A glider trims its pitch by sliding a battery carriage of 8.5 kg along two parallel guides. Each guide spans two bulkheads.

- Clear distance between the bulkheads: 394 mm; both are 5 mm thick.
- Aft bulkhead: a reamed 7 mm hole, with an M6 thread, 13 mm deep, directly behind it.
- Front bulkhead: a reamed 9 mm hole. An M6 × 16 screw with a 1.6 mm washer comes from the far side, and must clamp the bulkhead.
- The carriage's polymer bushes have a 12.08 mm bore on one guide and 12.3 mm on the other, and stand 265 mm apart. With the carriage in mid-travel they are about 65 mm from the bulkheads. It travels 50 mm either way, up to a rubber buffer sleeve, 12 mm long, at each end of the guide.
- Sag under the carriage: less than 0.2 mm.
- It must be possible to tighten the guide without marking its running surface.
- Dry, with some salt air in service. 60 a year.

Sag decides the material, since the bushes fix the diameter at 12 mm. Each bush puts 8.5 × 9.81 / 4 = 21 N on its guide, 65 mm from the end. In steel that bends the guide by 0.13 mm; aluminium would sag 0.36 mm. Ground 316 bar gives the running surface as bought and stands the salt air.

Both ends are turned with pilots that fit the reamed holes, so the holes and not the threads set the guides parallel. The aft pilot is 7 mm, just over the M6 stud beyond it. The front pilot is 9 mm, which leaves 1.5 mm of wall round its M6 thread. Each is 4.5 mm long, 0.5 less than the bulkhead, so the shoulders and the washer clamp the plate itself.

The stud reaches 11 mm into the thread behind. A 3 mm cross hole, 6 mm from the aft shoulder and outside the bushes' travel, takes a pin for tightening.

CAD program (FreeCAD, mm):

```python
"""Guide, stood on its aft end: z = 0 is the aft shoulder, and z points to the front bulkhead."""

import FreeCAD as App
import Part
from FreeCAD import Vector
from math import radians, tan

STARBOARD = Vector(0, -1, 0)
STUD_L = 13
PLATE_T = 5
TIE_X = 1365
FRONT_X = 1764
GUIDE_D = 12
GUIDE_X = TIE_X + PLATE_T
PILOT_D, PILOT_L = (7, 9), PLATE_T - 0.5  # each guide stands in reamed holes, aft and fore
COARSE = {2: 0.4, 3: 0.5, 4: 0.7, 5: 0.8, 6: 1, 8: 1.25}


def tapped(end, size, thread):
    """Rows of a tapped hole down from z = end, drilled past its thread. Depths are to the drill's tip."""
    pitch = COARSE[size]
    core = round(size - pitch + 0.01, 1)
    depth = round(thread + 1.7 * pitch + 0.3 * core, 1)
    return [(0, end - depth), (core, end - depth + core / 2 / tan(radians(59))),
            (core, end - thread), (size, end - thread), (size, end)]


def section(outside, inside):
    """Half section of a round piece, from rows of (diameter, z) that both rise in z."""
    corners = [Vector(d / 2, 0, z) for d, z in [*outside, *inside[::-1]]]
    return Part.Face(Part.makePolygon(corners + corners[:1]))


GUIDE_L = FRONT_X - GUIDE_X
GUIDE_END, GUIDE_STUD = GUIDE_L + PILOT_L, STUD_L + 3
GUIDE_ROWS = [
    (4.6, -GUIDE_STUD), (6, 0.7 - GUIDE_STUD), (6, -PILOT_L - 2), (4.6, -PILOT_L - 2), (4.6, -PILOT_L),
    (PILOT_D[0] - 0.6, -PILOT_L), (PILOT_D[0] - 0.03, 0.3 - PILOT_L), (PILOT_D[0] - 0.03, 0),
    (GUIDE_D, 0), (GUIDE_D, GUIDE_L - 0.4), (GUIDE_D - 0.8, GUIDE_L),
    (PILOT_D[1] - 0.03, GUIDE_L), (PILOT_D[1] - 0.03, GUIDE_END - 0.3), (PILOT_D[1] - 0.6, GUIDE_END),
]
GUIDE_THREAD = [(0, -GUIDE_STUD), *tapped(GUIDE_END, 6, 15.5)]
GUIDE_TOMMY = Part.makeCylinder(3 / 2, GUIDE_D + 2, Vector(0, GUIDE_D / 2 + 1, 6), STARBOARD)

guide = section(GUIDE_ROWS, GUIDE_THREAD).revolve(Vector(0, 0, 0), Vector(0, 0, 1), 360)
guide = guide.cut(GUIDE_TOMMY)

result = guide
Part.show(result)
```
